Under a small drone hangs a 28 g video transmitter, which needs a carrier that also spreads its heat. Taking the craft's centre as datum, with the nose toward -x and the right side toward +y, the carrier hangs on four M2 screws at (±27.5, 0) and (0, ±36), each under a spacer 8 mm across; the transmitter, 32.5 x 30.5 mm and turned 45°, stands on top with M1.6 threads on a 25.5 mm square. A 20 g landing loads it with 5.5 N, its underside needs air, and the USB socket and card slot on its front right face, only 2.2 mm above the carrier, must take a plug 12.35 x 6.5 mm and a fingertip; we build 1,000 a year.

The load is small, but the plate gets hot, and the craft lands on its screw heads. Aluminium 7075-T6, 1.5 mm thick, conducts the heat away and stays stiff. It is flat, so it is laser cut, then tumbled and black anodised.

The outline is a cross with four arms, each ending 4 mm beyond its screw, so the whole spacer above has metal under it. A 22 mm window in the middle lets air reach the transmitter and still leaves 6 mm of metal inside each M1.6 hole.

The plug is taller than the gap below the socket, so the plate must stop at the transmitter's face. The front right edge is cut back to 15.25 mm from the centre over a width of 26 mm. That clears plug and fingertip, and keeps 4 mm of metal between the cut and the window.

The part in CadQuery (millimetres):

```python
"""Belly plate."""

from math import cos, radians, sin, sqrt
import cadquery as cq

M2_CLEAR = 2.2
M1_6_CLEAR = 1.8
BELLY_T = 1.5
CENTRE_X = 27.5
SIDE_Y = 36
BELLY_POSTS = [(-CENTRE_X, 0), (CENTRE_X, 0), (0, -SIDE_Y), (0, SIDE_Y)]
STACK, STACK_TURN = 25.5, 45  # the 25.5 x 25.5 flight stack pattern, set as a diamond
STACK_R = STACK / sqrt(2)
STACK_HOLES = [(-STACK_R, 0), (STACK_R, 0), (0, -STACK_R), (0, STACK_R)]
CUTTER_R = 1.4
BELLY_TIP = 4
BELLY_WINDOW_D = 22
BELLY_QUARTER = [(CENTRE_X + BELLY_TIP, BELLY_TIP, 3.8), (22, 7.5, 12), (7.5, 22, 15), (BELLY_TIP, SIDE_Y + BELLY_TIP, 3.8)]
VIDEO = (32.5, 30.5, 14.5)
PORT_WAY = 26


def mirrored(corners):
    return [(x, -y) for x, y in reversed(corners)]


def turned(point, angle):
    x, y = point
    return x * cos(radians(angle)) - y * sin(radians(angle)), x * sin(radians(angle)) + y * cos(radians(angle))


def on_port_side(edge):
    corner = edge.Center()
    across = turned((corner.x, corner.y), -STACK_TURN)[0]
    return abs(abs(across) - PORT_WAY / 2) < 0.001 and corner.y > corner.x


quarter = [(x, y) for x, y, _ in BELLY_QUARTER]
half = quarter + [(-x, y) for x, y in reversed(quarter)]
plate = cq.Workplane("XY").polyline(half + mirrored(half)).close().extrude(BELLY_T)
for x, y, r in BELLY_QUARTER:
    plate = (
        plate.edges("|Z")
        .filter(lambda e: abs(abs(e.Center().x) - x) < 0.001 and abs(abs(e.Center().y) - y) < 0.001)
        .fillet(r)
    )

port = (
    cq.Workplane("XY")
    .box(PORT_WAY, PORT_WAY / 2, BELLY_T, centered=(True, False, False))
    .translate((0, VIDEO[1] / 2, 0))
    .rotate((0, 0, 0), (0, 0, 1), STACK_TURN)
)
plate = plate.cut(port).edges("|Z").filter(on_port_side).fillet(CUTTER_R)

result = (
    plate.faces(">Z")
    .workplane(origin=(0, 0, 0))
    .hole(BELLY_WINDOW_D)  # air for the video unit
    .pushPoints(BELLY_POSTS)
    .hole(M2_CLEAR)
    .pushPoints(STACK_HOLES)
    .hole(M1_6_CLEAR)
)
```
